A welder holds a 7 kg tool by its pistol grip for long seams, and this soft surface covers the left half of the grip's back and the tail above it. It fills a recess 1.1 mm deep in a half shell of glass-filled polyamide 6 and meets its opposite number at the tool's middle plane. Two shell screws with 6.7 mm heads are driven through it from the left, 221 mm behind the drill collar's shoulder and 13.5 mm above the spindle's axis, and 236 mm behind and 54 mm below; they must stay within reach for service. Production is 2,000 tools a year, with one such piece in each.

What is wanted is a soft, non-slip skin that cannot peel off the grip. I mould TPE straight over the polyamide shell, in a grade that bonds to it. The recess holds the edges, and no gluing is needed at the bench.

The pad fills the 1.1 mm recess and stands 0.4 mm proud, so the hand bears on TPE and not on the hard shell beside it. That makes it about 1.5 mm thick. Its outside follows the curves of the grip.

Three V-shaped grooves are sunk into the proud layer only. They end level with the shell's skin, so the 1.1 mm underneath stays whole.

Two round openings, about 7 mm across and slightly wider toward the outside, let the screw heads and the driver through. Without them the pad would have to be cut to open the shell. The pad ends flat on the middle plane, where the two halves part.

The part in CadQuery (millimetres):

```python
"""Left grip pad."""

import math
import cadquery as cq

SEAM_LEAN = 10
BAND_REAR = -103
PAD_DEEP = 1.1
PAD_PROUD = 0.4
DRAFT = 1
RIB_DRAFT = 0.6


def seam(x, z):
    """x of the leaning seam through (x, 0) at the height z."""
    return x + z * math.tan(math.radians(SEAM_LEAN))


def seam_row(x, keel, lower, upper, ridge, half, crown):
    return (seam(x, keel), keel, seam(x, lower), lower, half, seam(x, upper), upper, half, seam(x, ridge), ridge, crown)


SHELL_ROWS = (
    seam_row(BAND_REAR, -58.5, -41, 8, 25.5, 34.5, 2.5),
    (-138, -58, -137, -41, 34.5, -132, 8, 34, -130, 24, 2.5),
    (-157, -57.5, -158, -41, 33.5, -158, 8, 33, -158, 23.5, 2.5),
    (-171, -57.5, -175, -41, 32, -180, 8, 31, -184, 24, 2.5),
    (-178, -58, -185, -41.5, 29.5, -194, 8.5, 27.5, -202, 24, 2.5),
    (-181.5, -58.5, -190, -42.5, 28, -202, 10.5, 24, -213, 24.5, 2.5),
    (-184.5, -59, -194, -44, 26.5, -208.5, 12.5, 21, -223, 28.5, 2.5),
    (-187, -60, -197.5, -46.5, 24.5, -213, 8, 20, -231, 15.5, 2.5),
    (-189, -61.5, -200, -49.5, 22.5, -214, 0, 19.5, -222.5, 3.5, 2.5),
    (-190.5, -63.5, -202, -53, 20.5, -215, -9, 19, -221.5, -7, 2.5),
    (-192, -66, -203.5, -58, 18.5, -218.5, -21, 18, -226, -18, 2.5),
    (-194.5, -72, -205.5, -68, 16.5, -228, -47, 15.5, -238, -42.5, 2.5),
    (-199, -84, -209, -81, 15.5, -235, -69, 14.5, -245.5, -65, 2.5),
    (-202.5, -98, -213, -95, 15, -239, -88, 14, -250, -85, 2.5),
    (-209.5, -107, -218, -105, 14, -241.5, -102, 13.5, -252, -101, 2.2),
    (-213, -119, -222, -119, 13.5, -243, -119, 13, -253, -119, 2),
    (-215.5, -139, -225, -139, 13, -244.5, -139, 13, -254.5, -139, 2),
    (-212.5, -153, -223.5, -153, 13.5, -243.5, -152, 13.5, -254, -152, 2),
    (-207.5, -162.5, -221.5, -162.5, 14, -241.5, -162.5, 14, -251.5, -162.5, 2),
    (-209, -166.5, -222, -166.5, 14, -240.7, -166.5, 14, -250.3, -166.5, 2),
    (-214, -174.5, -223, -174.5, 14, -239, -174.5, 14, -248, -174.5, 2),
)
PAD_OUTLINE = ((-229, 33), (-222, 21), (-211, 12.5, 8), (-199, 6.5, 10), (-178, 6), (-184, -5.5), (-209, -6, 5), (-224, -36, 4),
               (-219, -47, 3), (-229, -77, 60), (-236, -107, 80), (-239.5, -132, 2), (-262, -141), (-262, 33))
PAD_GROOVES = (((-241, -42), (-231.5, -45), (-241, -61)), ((-251, -76), (-241, -78), (-249, -94)), ((-256, -107), (-246.5, -109), (-250, -126)))
SHELL_SCREWS = ((-132, -49), (-178, -48.5), (-221, 13.5), (-236, -54), (-217, -97), (-219.5, -162))  # x, z; heads on the left, the +y side
SHELL_SCREW_Y = 6
X, Y, Z = cq.Vector(1, 0, 0), cq.Vector(0, 1, 0), cq.Vector(0, 0, 1)


def sin(angle):
    return math.sin(math.radians(angle))


def tan(angle):
    return math.tan(math.radians(angle))


def outline(y, corners, grow=0):
    """A wire at y from corners (x, z) or (x, z, radius), moved out by grow."""
    spots = [cq.Vector(c[0], y, c[1]) for c in corners]
    area = sum(spots[k - 1].cross(spot).y for k, spot in enumerate(spots))
    ends = []
    for k, (corner, spot) in enumerate(zip(corners, spots)):
        back, ahead = (spots[k - 1] - spot).normalized(), (spots[(k + 1) % len(spots)] - spot).normalized()
        half = math.degrees(back.getAngle(ahead)) / 2
        inward = (back + ahead).normalized()
        step = math.copysign(grow, ahead.cross(back).y * area)  # negative in a hollow corner
        spot = spot - inward * (step / sin(half))
        if len(corner) < 3:
            ends.append((spot, None, spot))
            continue
        radius = corner[2] + step
        leg, rise = radius / tan(half), radius / sin(half) - radius
        ends.append((spot + back * leg, spot + inward * rise, spot + ahead * leg))
    edges = []
    for k, (start, middle, end) in enumerate(ends):
        if (start - ends[k - 1][2]).Length > 1e-6:
            edges.append(cq.Edge.makeLine(ends[k - 1][2], start))
        if middle is not None:
            edges.append(cq.Edge.makeThreePointArc(start, middle, end))
    return cq.Wire.assembleEdges(edges)


def slot(a, b, width):
    """Corners of a slot whose round ends are centred on a and b."""
    a, b = cq.Vector(*a), cq.Vector(*b)
    along = (b - a).normalized() * (width / 2)
    side = Z.cross(along)
    return [(p.x, p.y, width / 2) for p in (a - along - side, b + along - side, b + along + side, a - along + side)]


def drafted(y, corners, length, draft=DRAFT):
    """A prism from y along +y that widens by draft degrees a side."""
    return cq.Solid.makeLoft([outline(y, corners), outline(y + length, corners, length * tan(draft))], True)


def even(rows, count):
    """Rows at even steps, on curves that pass through the given ones and never overshoot them."""
    steps = [max(math.dist(a[:2], b[:2]), math.dist(a[8:10], b[8:10])) for a, b in zip(rows, rows[1:])]
    rates = [[(v - u) / h for u, v in zip(a, b)] for a, b, h in zip(rows, rows[1:], steps)]
    slopes = [rates[0], *([2 * p * q / (p + q) if p * q > 0 else 0 for p, q in zip(a, b)] for a, b in zip(rates, rates[1:])), rates[-1]]
    out = []
    for i in range(count):
        s, k = i * sum(steps) / (count - 1), 0
        while k < len(steps) - 1 and s > steps[k]:
            s, k = s - steps[k], k + 1
        t, h = s / steps[k], steps[k]
        out.append([(1 + 2 * t) * (1 - t) ** 2 * a + t * (1 - t) ** 2 * h * p + t * t * (3 - 2 * t) * b + t * t * (t - 1) * h * q
                    for a, b, p, q in zip(rows[k], rows[k + 1], slopes[k], slopes[k + 1])])
    return out


def ribs_of(rows, wall, count):
    """Keel, creases, ridge and crown of each section, moved in by wall."""
    rows, out = even(rows, count), []
    for k, r in enumerate(rows):
        keel, lower = cq.Vector(r[0], 0, r[1]), cq.Vector(r[2], r[4], r[3])
        upper, ridge = cq.Vector(r[5], r[7], r[6]), cq.Vector(r[8], 0, r[9])
        up = (ridge - keel).normalized()
        inward = [up, up * -1]
        if 0 < k < count - 1:
            sense = math.copysign(1, rows[1][0] - rows[0][0])
            runs = [cq.Vector(rows[k + 1][i] - rows[k - 1][i], 0, rows[k + 1][i + 1] - rows[k - 1][i + 1]).normalized() for i in (0, 8)]
            inward = [runs[0].cross(Y) * sense, runs[1].cross(Y) * -sense]
        out.append((keel + inward[0] * wall, lower + (inward[0] * 0.45 - Y * 0.9) * wall,
                    upper + (inward[1] * 0.45 - Y * 0.9) * wall, ridge + inward[1] * wall, r[10]))
    return out


def flank(keel, lower, upper, ridge, crown):
    """One side of a section: two round shoulders, drafted from the middle plane, and the crowned face between them."""
    def shoulder(edge, crease):
        run = crease - edge
        return edge + cq.Vector(0.04 * run.x, 0.75 * run.y, 0.04 * run.z)

    curves = ((keel, shoulder(keel, lower), lower), (lower, (lower + upper) * 0.5 + Y * (2 * crown), upper), (upper, shoulder(ridge, upper), ridge))
    return [cq.Edge.makeBezier(list(curve)) for curve in curves]


def shifted(rib, by):
    return (*[p + by for p in rib[:4]], rib[4])


def pistol_body(wall=0, past=0.2):
    """The +y half of the pistol body, wall inside its skin; it reaches past the middle plane."""
    ribs = ribs_of(SHELL_ROWS, wall, 56)
    if wall:
        ribs[0] = shifted(ribs[0], X)
    wires = []
    for keel, lower, upper, ridge, crown in ribs:
        back = [cq.Vector(p.x, -past, p.z) for p in (ridge, upper, lower, keel)]
        wires.append(cq.Wire.assembleEdges(
            flank(back[3], lower, upper, back[0], crown) + [cq.Edge.makeLine(a, b) for a, b in zip(back, back[1:])]))
    return cq.Workplane(obj=cq.Solid.makeLoft(wires))


def through_side(corners, draft=DRAFT):
    """An outline seen from the side, carried through the +y half."""
    return cq.Workplane(obj=drafted(-4, corners, 50, draft))


def shell_counterbores():
    d, length = 7, 40
    return [cq.Solid.makeCone(d / 2, d / 2 + length * tan(RIB_DRAFT), length, cq.Vector(x, SHELL_SCREW_Y, z), Y)
            for x, z in SHELL_SCREWS]


grooves = cq.Workplane("XY")
for back, point, tail in PAD_GROOVES:
    for end, width in ((back, 1), (tail, 0.6)):
        grooves = grooves.union(cq.Workplane(obj=drafted(-0.1, slot(point, end, width), 25)))
grooves = grooves.cut(pistol_body())

pad = (
    pistol_body(-PAD_PROUD)
    .intersect(through_side(PAD_OUTLINE))
    .cut(pistol_body(PAD_DEEP, 0.6))
    .cut(grooves)
)
for bore in shell_counterbores():
    pad = pad.cut(cq.Workplane(obj=bore))
pad = pad.intersect(cq.Workplane("XY").box(600, 100, 600, centered=(True, False, True)))

result = pad
```
